- Carries a robot's wrist and its bend drive; rolls about x. 200 a year.
- Datum: centre of the roll reducer's output face; x outward, y along the bend axis.
- Roll output: pilot Ø97, twelve M5 and a 4 mm pin on Ø72. Its fixed Ø147 flange ends at x −14, the screw heads on it at −9 and its Ø115 nose at −5. The elbow's face stands at x −25.
- Bend axis: x 625. The wrist is 90 wide and sweeps R94 backward.
- Bend reducer: Ø90 body, twelve M4 on Ø100, seat y −56. Opposite: bearing Ø90, y 48 to 58.
- Bend motor: 60 square, 132 long with plugs, axis x 460. Its plate takes four M5 at ±42, ±33 on y −56. Belt at y −80.
- Covers seat at y ±70; M4 at x 392 and 545, z ±44.
- Four leads enter through a Ø56 bush on x, bound for the motor and the bearing side.
- Peak bending at the datum 1,000 N m; dust, spatter.

Every kilogram here hangs on the joints behind it, so the part is aluminium, A356, heat-treated to T6. At peak bending a screw pulls 4 × 1,000 / (12 × 0.072) = 4,630 N on the hub's 12 mm web, 9 mm from its wall; over the 18.8 mm between screws that is 6 × 4,630 × 9 / (18.8 × 12²) = 92 MPa. As cast, A356 yields at some 85 MPa, in T6 at some 165. The quench can warp the long cheeks, so the foundry straightens them before ageing. Its hollow cheeks and cable ways suit a sand casting with cores; a welded fork would lose strength along its seams.

- A fork holds the wrist on both sides. Its 94 mm gap leaves 2 mm each side of the wrist.
- A hollow bridge ties the cheeks together and houses the motor crosswise. Its front stands 117 mm behind the bend axis, 23 clear of the wrist's sweep.
- One cheek holds the belt, the other the leads. The belt's pocket is closed off from its cheek's hollow, so dust from there can't reach the belt. The casting keeps the leads less well: from the hub to their cheek's first window they cross some 70 mm of open gap, and both windows let spatter in on them. So each pair, 11 mm across, lies in a sleeve of silicone-coated glass fibre, 12 mm in bore and some 380 long, from the bush to the end of the cheek's hollow. The sleeves go on before the leads' plugs, and a steel tie holds each at the bush.
- The hub's Ø172 skirt reaches back over the reducer's fixed flange, with 2 mm of radial gap.

Cheek walls are 6 mm, with 1.3° of draft and about 3 mm of stock on machined faces, but 2 on the reducer seat, the motor pad and the hub web's face under its screw heads. Before milling, the cheeks as drawn stand up to 20 mm over the cover seats; the pattern must end at y ±73 there to leave 3. Reducer seat, bearing bore, motor pad and cover seats are milled after the heat treatment.

The part in CadQuery (millimetres):

```python
"""Forearm, cast in A356 and heat-treated to T6 before milling. Its x = 0 lies 175 mm behind the brief's datum, so x here is the brief's x plus 175. J4 is the roll axis, J5 the bend axis."""

import math
import cadquery as cq

X, Y, Z = (1, 0, 0), (0, 1, 0), (0, 0, 1)
PITCH = {3: 0.5, 4: 0.7, 5: 0.8, 6: 1, 8: 1.25, 10: 1.5, 12: 1.75, 16: 2}
CLEAR = {3: 3.4, 4: 4.5, 5: 5.5, 6: 6.6, 8: 9, 10: 11, 12: 13.5, 16: 17.5}
TAP_DRILL = {3: 2.5, 4: 3.3, 5: 4.2, 6: 5, 8: 6.8, 10: 8.5, 12: 10.2, 16: 14}
STOCK = 3  # nominal, on cast faces that are machined
DRAFT = 1.3
LEAD_IN = 0.5
PAST_REAMER = 0.6  # how far the drill goes beyond a reamed depth


def facing(origin, normal):
    return cq.Plane(origin, Z if normal[0] else X, normal)


def polar(radius, angle):
    return radius * math.cos(math.radians(angle)), radius * math.sin(math.radians(angle))


def ring(pcd, count, start=0):
    return [polar(pcd / 2, start + 360 * k / count) for k in range(count)]


def corners(u, v):
    return [(u, v), (-u, v), (-u, -v), (u, -v)]


def mating(points):
    """A face's holes as they lie on the face that is laid against it."""
    return [(u, -v) for u, v in points]


def revolved(points, face, at=((0, 0),)):
    """Turned bodies that stand on a face."""
    body = cq.Workplane("XZ").polyline(points).close().revolve(360, (0, 0, 0), (0, 1, 0)).val()
    return cq.Workplane(face).pushPoints(at).eachpoint(lambda loc: body.moved(loc), True)


def drill_point(d, z):
    return [(d / 2, z), (0, z - d / 2 / math.tan(math.radians(59)))]


def ream_drill(d):
    return round(d, 1) - (0.25 if d > 13 else 0.2)


def drill(face, at, d, depth, kind="through"):
    """Like holes from one face, whose normal points out of the metal."""
    r = d / 2
    side = [(0, 0), (r, 0)]
    if kind == "tapped":
        core = TAP_DRILL[d]
        side += [(r, -depth), (core / 2, -depth), *drill_point(core, -depth - 3 * PITCH[d])]
    elif kind == "reamed":
        side += [(r, -depth), (ream_drill(d) / 2, -depth), *drill_point(ream_drill(d), -depth - PAST_REAMER)]
    elif kind == "blind":
        side += drill_point(d, -depth)
    else:
        side += [(r, -depth), (0, -depth)]
    return revolved(side, face, at)


def zero_mark(point):
    """One of two dimples that line up across a joint at its zero. They give the motor's turn, and its encoder the rest"""
    x, y, z = point
    return drill(facing((x, y, z + 0.5), Z), [(0, 0)], 3, 1.5, "blind")


def bore(face, steps, fits=()):
    """A stepped bore: (diameter, depth of its floor) from the mouth inward. Fits get a lead-in."""
    side, top = [(0, 0)], 0
    for d, depth in steps:
        side += [(d / 2 + LEAD_IN, top), (d / 2, top - LEAD_IN)] if d in fits else [(d / 2, top)]
        top = -depth
        side.append((d / 2, top))
    return revolved([*side, (0, top)], face)


def rounded(length, width, radius):
    return cq.Sketch().rect(length, width).vertices().fillet(radius)


def skim(face, size, height=2 * STOCK):
    """A machined flat: a disc (diameter,) or a rectangle (length, width, corner radius) about the face's origin."""
    if len(size) == 1:
        return cq.Workplane(face).circle(size[0] / 2).extrude(height)
    return cq.Workplane(face).placeSketch(rounded(*size)).extrude(height)


def hull(circles, plane):
    """A band drawn round circles (u, v, r), which are listed anticlockwise."""
    def rim(circle, angle):
        u, v, r = circle
        du, dv = polar(r, angle)
        return u + du, v + dv

    ways = [
        math.degrees(math.atan2(d - b, c - a) - math.acos((p - q) / math.hypot(c - a, d - b)))
        for (a, b, p), (c, d, q) in zip(circles, circles[1:] + circles[:1])
    ]
    band = cq.Workplane(plane).moveTo(*rim(circles[0], ways[-1]))
    for k, circle in enumerate(circles):
        sweep = (ways[k] - ways[k - 1]) % 360
        if k:
            band = band.lineTo(*rim(circle, ways[k - 1]))
        band = band.threePointArc(rim(circle, ways[k - 1] + sweep / 2), rim(circle, ways[k]))
    return band.close()


FOREARM = 800

# J4's reducer: its output face, the output's diameter, screws and dowel
J4_OUT, J4_OUT_D, J4_OUT_BOLTS = 25, 97, ring(72, 12)
J4_DOWEL_AT = ring(72, 1, 15)  # the pilot centres the link, and the dowel clocks it
# J5's reducer: its body and the screws in its flange
J5_BODY, J5_BOLTS = 90, ring(100, 12, 15)

J4_SEAT = 150
BELT_PITCH = 5
SMALL_PULLEY = 24
J5_BELT = 90
J5_CENTRES = BELT_PITCH * (J5_BELT - SMALL_PULLEY) / 2
SKIRT_R, SKIRT_X, WEB = 86, J4_SEAT + 2, (J4_SEAT + J4_OUT, 187)
FORK, CHEEK_WALL, COVER_X = 47, 6, FOREARM - 245  # half the gap between the cheeks
J5_MOTOR_X, J5_WALL = FOREARM - J5_CENTRES, -56
BRIDGE = [(J5_MOTOR_X, 0, 48), (J5_MOTOR_X - 44, 0, 23)]  # it holds the J5 motor
PLUG_BAY = [(J5_MOTOR_X, 0, 38), (BRIDGE[1][0], 0, 16)]
PASSAGE, PASSAGE_Y = (60, 11, 5), 59  # from the cable cheek's hollow to its pocket

SEAT = 70  # of the cheeks' covers
FLOOR = 2 - J5_WALL  # of the cheeks' pockets

# side; crown: x, distance of the outer face from the axis; edge: x, half the height; end: radius about J5
DRIVE_CHEEK = (-1, [(165, 68), (215, 103), (275, 121), (350, 116), (450, 101), (COVER_X + 5, 90)], [(165, 44), (230, 63), (330, 63), (450, 56), (COVER_X, 54)], 66)
CABLE_CHEEK = (1, [(165, 68), (215, 85), (275, 89), (350, 86), (450, 80), (COVER_X + 5, 78)], [(165, 44), (230, 58), (330, 58), (450, 54), (COVER_X, 52)], 55)
CHEEKS = (DRIVE_CHEEK, CABLE_CHEEK)
CHEEK_WINDOWS = (270, 450)
COVER_BOLTS = [(x - FOREARM, z) for x in (COVER_X + 12, FOREARM - 80) for z in (-44, 44)]
J5_PLATE_BOLTS = corners(42, 33)
LINER_PILOT = 56
CORED = 82  # the holes that the casting brings at J5 and its motor
END_FACE = facing((SKIRT_X, 0, 0), (-1, 0, 0))
WEB_FACE = facing((WEB[0], 0, 0), (-1, 0, 0))
J5_FACE = facing((FOREARM, J5_WALL, 0), (0, -1, 0))
J5_MOTOR_FACE = facing((J5_MOTOR_X, J5_WALL, 0), (0, -1, 0))


def cheek_outline(cheek, wall=0):
    """A cheek seen along J5."""
    side, _, edge, end = cheek
    edge = [cq.Vector(x, 0, z - wall) for x, z in edge]
    r = end - wall
    first, last = edge[0], edge[-1]
    touch = math.degrees(math.atan2(last.z, last.x - FOREARM) - math.acos(r / math.hypot(last.x - FOREARM, last.z)))
    tip_x, tip_z = polar(r, touch)
    tip = cq.Vector(FOREARM + tip_x, 0, tip_z)
    flank = [
        cq.Edge.makeSpline(edge, tangents=[cq.Vector(1, 0, 0.4), tip - last]),
        cq.Edge.makeLine(last, tip),
    ]
    nose = cq.Edge.makeThreePointArc(tip, cq.Vector(FOREARM + r, 0, 0), cq.Vector(tip.x, 0, -tip.z))
    root = cq.Edge.makeLine(cq.Vector(first.x, 0, -first.z), first)
    outline = cq.Wire.assembleEdges([*flank, nose, *[e.mirror("XY") for e in reversed(flank)], root])
    return cq.Workplane(obj=cq.Solid.extrudeLinear(outline, [], cq.Vector(0, 150 * side, 0)))


def cheek_plan(cheek, z, wall=0):
    """A cheek seen from above, at z from the parting."""
    side, crown, _, _ = cheek
    less = wall + abs(z) * math.tan(math.radians(DRAFT))
    crown = [(x, side * (y - less)) for x, y in [*crown, (FOREARM + 80, SEAT + 9)]]
    outer = [(150, side * (FORK + 10 + (less if wall else -less))), *(crown[1:] if wall else crown)]
    outer = outer[::-side]  # anticlockwise
    return (
        cq.Workplane("XY", origin=(0, 0, z))
        .moveTo(*outer[0])
        .spline(outer[1:], includeCurrent=True)
        .lineTo(outer[-1][0], side * (FORK + less))
        .lineTo(outer[0][0], side * (FORK + less))
        .close()
        .val()
    )


def cheek_body(cheek, wall=0):
    plan = cq.Solid.makeLoft([cheek_plan(cheek, z, wall) for z in (-70, 0, 70)], True)
    return cheek_outline(cheek, wall).intersect(cq.Workplane(obj=plan))


def cheek_pocket(cheek):
    """The room under a cheek's cover, with lands for the two screws nearer J5. The other two sit in solid metal beyond its end."""
    side, _, edge, end = cheek
    plane = facing((FOREARM, side * FLOOR, 0), (0, side, 0))
    start = edge[-1][1] - 9
    lands = (
        cq.Workplane(plane)
        .pushPoints([(x, z + math.copysign(8, z)) for x, z in COVER_BOLTS[2:]])
        .slot2D(32, 16, 90)
        .extrude(50)
    )
    return (
        hull([(COVER_X + 30 - FOREARM, start - 8, 8), (COVER_X + 30 - FOREARM, 8 - start, 8), (0, 0, end - 8)], plane)
        .extrude(50)
        .cut(lands)
    )


def on_outer_rim(edge):
    """Whether an edge runs round a cheek's outer face, and not along the parting."""
    centre = edge.Center()
    return centre.x > 170 and abs(centre.y) > FORK + 8 and abs(centre.z) > 1


# The outside of the casting
forearm = revolved([(0, STOCK + 2), (SKIRT_R, STOCK - 0.5), (SKIRT_R, -30), (80, -46), (62, -62), (0, -66)], END_FACE)
for cheek in CHEEKS:
    forearm = forearm.union(cheek_body(cheek).edges("not |Y").filter(on_outer_rim).fillet(8))
forearm = forearm.union(hull(BRIDGE, "XZ").extrude(FORK + 5, both=True))

# Both cheeks with their windows, pockets and the bridge, and the hub. The belt's pocket is shut off from its cheek's hollow.
hollow_length = cq.Workplane("XY").box(COVER_X - 8 - 228, 300, 300, centered=(False, True, True)).translate((228, 0, 0))
for cheek in CHEEKS:
    forearm = forearm.cut(cheek_body(cheek, CHEEK_WALL).intersect(hollow_length).union(cheek_pocket(cheek)))
passage = cq.Workplane(facing((COVER_X - 15, PASSAGE_Y, 0), X)).placeSketch(rounded(*PASSAGE)).extrude(50)
plug_bay = hull(PLUG_BAY, facing((0, 2 - FORK, 0), Y)).extrude(FORK + FLOOR)
windows = (
    cq.Workplane("XZ")
    .pushPoints([(x, 0) for x in CHEEK_WINDOWS])
    .slot2D(70, 40)
    .extrude(FORK + CHEEK_WALL + 4, both=True)
)
cored = (
    cq.Workplane("XZ")
    .pushPoints([(x, 0) for x in (J5_MOTOR_X, FOREARM)])
    .circle(CORED / 2)
    .extrude(66, both=True)
)
hub = revolved([(0, 40), (71, 40), (71, -13), (44, -13), (44, -20), (24, -20), (24, -37), (45, -37), (46, -70), (0, -72)], END_FACE)
forearm = forearm.cut(passage).cut(plug_bay).cut(windows).cut(cored).cut(hub)

# Machined flats
forearm = (
    forearm
    .cut(skim(END_FACE, (2 * SKIRT_R + 10,)))
    .cut(skim(facing((WEB[1], 0, 0), X), (86,), 4))
)
for side in (-1, 1):
    forearm = forearm.cut(skim(facing((COVER_X + 170, side * SEAT, 0), (0, side, 0)), (340, 180, 10), 26))
forearm = forearm.cut(skim(J5_FACE, (113,))).cut(skim(J5_MOTOR_FACE, (106, 84, 6)))

# Bores for J4, J5 and the bearing across from J5's reducer
J4_STEPS = [(151, 16), (119, 19.5), (J4_OUT_D, WEB[0] - SKIRT_X), (LINER_PILOT + 6, WEB[0] - SKIRT_X + 3), (LINER_PILOT, 40)]
forearm = (
    forearm
    .cut(bore(END_FACE, J4_STEPS, (J4_OUT_D, LINER_PILOT)))
    .cut(bore(J5_FACE, [(J5_BODY, 11)], (J5_BODY,)))
    .cut(bore(facing((FOREARM, FLOOR, 0), Y), [(90, 13)], (90,)))
)

# Holes
forearm = (
    forearm
    .cut(drill(WEB_FACE, J4_OUT_BOLTS, CLEAR[5], 13))
    .cut(drill(J5_FACE, J5_BOLTS, 4, 10))
    .cut(drill(J5_MOTOR_FACE, J5_PLATE_BOLTS, 5, 10, "tapped"))
)
for side in (-1, 1):
    forearm = (
        forearm
        .cut(drill(facing((FOREARM, side * SEAT, 0), (0, side, 0)), COVER_BOLTS, 4, 9, "tapped"))
        # they hold the casting on the machine and are then plugged
        .cut(drill(facing((FOREARM - 85, side * FLOOR, 0), (0, side, 0)), corners(16, 26), 8, 12))
    )
forearm = forearm.cut(drill(WEB_FACE, mating(J4_DOWEL_AT), 4, 6, "reamed"))
for x, y in ((480, -97), (530, -92)):  # for a user's hose clips
    forearm = forearm.cut(drill(facing((x, y, -44), (0, -1, 0)), [(0, 0)], 5, 8))
forearm = (
    forearm
    .cut(zero_mark((SKIRT_X + 5, 0, SKIRT_R)))
    .cut(zero_mark((FOREARM, FORK + 5, CABLE_CHEEK[3])))
)

result = forearm
```
